A strut is needed for the toggle of some locking pliers. Datum: its pivot C in the moving handle, x toward the centre D of its far end, 61 mm away; −y faces the moving handle.

- At C it turns on a 5.85 mm rivet between walls 6.3 mm apart.
- At D it sits in a screw's hollow tip of 5.5 mm radius and slides along the round inside of a 10.5 mm tube, tilting as it goes. It leaves the tube through a 6.5 mm slot. A 2 mm spring pin through D keeps it in.
- When locked, it must press on the cam of a release lever at about (30, −14), which holds the lever's nose on the handle's floor. To free it, the lever pushes there first, then lifts it with the nose at about (23, −15).
- It swings 67° from lock to fully open. There it must stop on the handle's floor, 9 mm from C.
- Worst load: 11.9 kN of compression.
- Oily, gritty use; 50,000 a year.

Everything the link does lies in one plane, so it is a flat profile stamped from 6 mm C45 plate and hardened. Six millimetres gives 0.15 mm a side at C and passes the 6.5 mm slot.

The strut is about 7.7 mm deep at its slimmest, where 11.9 kN gives a mean of some 260 MPa. Nearer the hump, at x = 46, it is 9.4 mm deep but its middle lies 1 mm off the line from C to D: 211 MPa of compression and 129 of bending make about 340 MPa at the +y edge. Quenched and tempered C45 yields at 490 MPa or more, so it holds. The tail is rounded from both faces to a radius of 5.2 mm about D. It can tilt in the screw's tip and bears across the tube's round back, where a square plate edge would dig in.

A hump reaches y = −16 with an R5 crown, under which the lever's nose lifts. Its flank toward D slopes at about 45°; it presses on the lever's cam when locked and takes the cam's first push. A heel on the head, beyond C, meets the handle's floor at full opening.

The holes are drilled: 6 mm at C, and 2 mm at D, which is too small to punch in this thickness. Nickel covers it all.

The part in CadQuery (millimetres):

```python
"""Toggle link."""

import math

import cadquery as cq

C_TO_D = 61
PIVOT_HOLE = 6
LINK = 6                                        # the toggle link's thickness
TAIL_R, TAIL_STOCK, CROWN = 5.2, 0.3, 7         # the ball end, and how far its round runs forward
TAIL = TAIL_R + TAIL_STOCK
LINK_SIDE = [(2, 5, 10), (-12.3, 7.4, 3), (-5, -5, 6), (6, -8.4, 10), (16.2, -8.9, 6), (26.2, -17.8, 5), (37.2, -7.3, 14),
             (55, -4, 4), (58, -TAIL, 4), (C_TO_D + TAIL, -TAIL, 5.4), (C_TO_D + TAIL, TAIL, 5.4), (58.5, TAIL, 4), (54, 3.5, 4),
             (28, 4.3, 3), (23.6, 2.2, 3), (20.5, 4.7, 3)]
TAIL_PIN_D = 2


def outline(rows):
    points = [row[:2] for row in rows]
    sketch = cq.Sketch().polygon(points + points[:1])
    for x, y, radius in rows:
        sketch = sketch.reset().vertices(cq.selectors.NearestToPointSelector((x, y, 0))).fillet(radius)
    return sketch.reset()


# The ball end bears all across the fixed handle's round back, and in the screw's cup
ball_cut = (
    cq.Workplane("XY")
    .moveTo(C_TO_D - CROWN, TAIL_R)
    .lineTo(C_TO_D, TAIL_R)
    .threePointArc(
        (C_TO_D + TAIL_R * math.sqrt(0.5), TAIL_R * math.sqrt(0.5)),
        (C_TO_D + TAIL_R, 0),
    )
    .lineTo(C_TO_D + CROWN, 0)
    .lineTo(C_TO_D + CROWN, 2 * TAIL)
    .lineTo(C_TO_D - CROWN, 2 * TAIL)
    .close()
    .revolve(360, (0, 0, 0), (1, 0, 0))
)

link = (
    cq.Workplane("XY")
    .placeSketch(outline(LINK_SIDE))
    .extrude(LINK / 2, both=True)
    .cut(ball_cut)
    .faces(">Z").workplane(origin=(0, 0, 0))
    .hole(PIVOT_HOLE)
    .faces(">Z").workplane(origin=(C_TO_D, 0, 0))
    .hole(TAIL_PIN_D)
)

result = link
```
